A soft back panel for a hand-opening glove needs a hidden layer that spreads point loads and keeps the wrist from bending. Take as datum the point of the panel's rear edge on the cone's crown, 23 mm from the little-finger side and 24.5 mm from the thumb side, with x forward and y to the thumb, both measured on the flat pattern. The panel lies on a cone of 20 degrees half angle with its apex 132 mm behind the datum. It is 47.5 mm wide at the rear, about 95 mm wide at x = 165 and 202 mm long, and its edge seam, which runs 1.6 to 2.2 mm inside the edge, must stay free of this layer. A dial at x = 67 is sewn to it on a 32 mm circle and pulls forward with 200 N. Strap ends are sewn on in blocks of 24 x 10 mm, centred at x = 20, 55.5 and 91 with y = ±13, and at (152, -31). Rivets of 4 mm pass at (119, 41.5) and (122, -29). A pull webbing steps down under it from the rear, behind x = 10. It is worn and washed daily; 400 a year.

It must be stiff in a thin layer, take a sewing needle and survive washing. Polypropylene sheet of 1 mm does all three. It is cut flat, then curved hot to the cone, and that curve adds stiffness along the arm.

The sheet doesn't hold the wrist alone, though. At a full grasp the lace pulls with 108 N about 28 mm above the wrist's axis, or 3 N m. Near x = 100 the sheet is 65 mm wide and bowed by 6.2 mm, which gives a second moment of area of about 225 mm4, with the edges 4.6 mm from the neutral axis. That makes 3000 x 4.6 / 225 = 61 MPa, and polypropylene yields at about 30. So the glove's aluminium splint along the inner arm, which yields at 5.8 N m, has to hold the wrist. It is an option so far, and the wrist support's designer is asked to put it, 20 x 3 mm, into every glove.

The outline stays at least 2.7 mm inside the panel's edge, so the edge seam passes through cloth only. It comes closest beside the thumb-side rivet, from x = 105 to 120. At 2.2 mm it would run along the seam's inner side there and leave nothing for a needle that wanders; the 0.5 mm more still leaves 6.1 mm from the rivet's centre. Under the dial the sheet runs whole, because a hole there would take away what the 32 mm seam holds on to. The only holes are two of 4.4 mm for the rivets, and the outline leaves more than 6 mm from their centres to its edge.

It begins at x = 10 to let the pull webbing step down. The price is that the rearmost row of stitches in the first two blocks, at x = 8, misses the sheet.

The part in CadQuery (millimetres):

```python
"""Stiffener. The origin is the datum, on the panel's outer face, with Z out of the back of the hand; the sheet lies 1 to 2 mm under that face."""

import math
import cadquery as cq

CONE, APEX = 20, 132  # half angle; how far the apex lies behind the rear edge
PLY = 1
STIFFENER = [(10, -19.5, 5), (84, -22.5, 60), (130, -39.5, 50), (178, -42, 8), (181, 44, 8), (163, 44.5, 80), (121.8, 52.6, 19), (107.3, 38.9, 22),
             (45, 20.5, 110), (10, 20.5, 5)]  # it reaches 1.5 shank diameters past each rivet's centre, and stays 2.7 mm inside the panel's edge, clear of the seam
CUT_PLAY = 0.4  # round what passes through a ply
RIVETS = [(119, 41.5), (122, -29)]
RIVET_D = 4
SIN, COS, TAN = (f(math.radians(CONE)) for f in (math.sin, math.cos, math.tan))


def on_panel(x, across, lift=0):
    """The place in space of a point of the panel's flat pattern, lifted off the outer face."""
    reach, turn = math.hypot(x + APEX, across), math.atan2(across, x + APEX) / SIN
    axis = cq.Vector(COS, 0, -SIN)
    radial = cq.Vector(SIN, 0, COS) * math.cos(turn) + cq.Vector(0, math.sin(turn), 0)
    ruling, normal = axis * COS + radial * SIN, radial * COS - axis * SIN
    return cq.Vector(-APEX, 0, 0) + ruling * reach + normal * lift


def pattern(corners):
    """A flat outline from corners (x, y, radius)."""
    outline = cq.Wire.makePolygon([cq.Vector(x, y, 0) for x, y, _ in corners], close=True)
    for x, y, r in corners:
        corner = min(outline.Vertices(), key=lambda v: (v.Center() - cq.Vector(x, y, 0)).Length)
        outline = outline.fillet2D(r, [corner])
    return outline


def laid_on_cone(flat, low, thickness):
    """A flat pattern laid on the panel's cone, from low to low + thickness over the outer face."""
    def plan(wire):
        edges = []
        for e in wire.Edges():
            flat_points = [e.positionAt(k / 6) for k in range(7)]
            row = [on_panel(p.x, p.y, low) for p in flat_points]
            edges.append(cq.Edge.makeSpline([cq.Vector(p.x, p.y, -40) for p in row]))
        return cq.Wire.assembleEdges(edges)

    prism = cq.Solid.extrudeLinear(plan(flat.outerWire()), [plan(w) for w in flat.innerWires()], cq.Vector(0, 0, 50))

    # a 120 degree sector of the cone, centred on the top of the panel
    base = cq.Plane(origin=(-APEX - low / TAN, 0, low), xDir=(SIN, 0, COS), normal=(COS, 0, -SIN))
    near, far = 100, 330  # along the axis from the apex
    sector = (
        cq.Solid.makeCone(near * TAN, far * TAN, far - near, cq.Vector(0, 0, near), cq.Vector(0, 0, 1), 120)
        .rotate(cq.Vector(0, 0, 0), cq.Vector(0, 0, 1), -60)
        .moved(base.location)
    )
    cone = cq.Workplane(obj=sector).faces("%CONE").val()
    skin = cone.intersect(prism).Faces()[0]
    sheet = skin.thicken(math.copysign(thickness, skin.normalAt().z))
    return cq.Solid.makeSolid(sheet.Shells()[0])


def pierced(corners):
    """A ply's pattern with the holes for the rivets."""
    holes = [
        cq.Wire.makeCircle(RIVET_D / 2 + CUT_PLAY / 2, cq.Vector(x, y, 0), cq.Vector(0, 0, 1))
        for x, y in RIVETS
    ]
    return cq.Face.makeFromWires(pattern(corners), holes)


result = cq.Workplane(obj=laid_on_cone(pierced(STIFFENER), -2 * PLY, PLY))
```
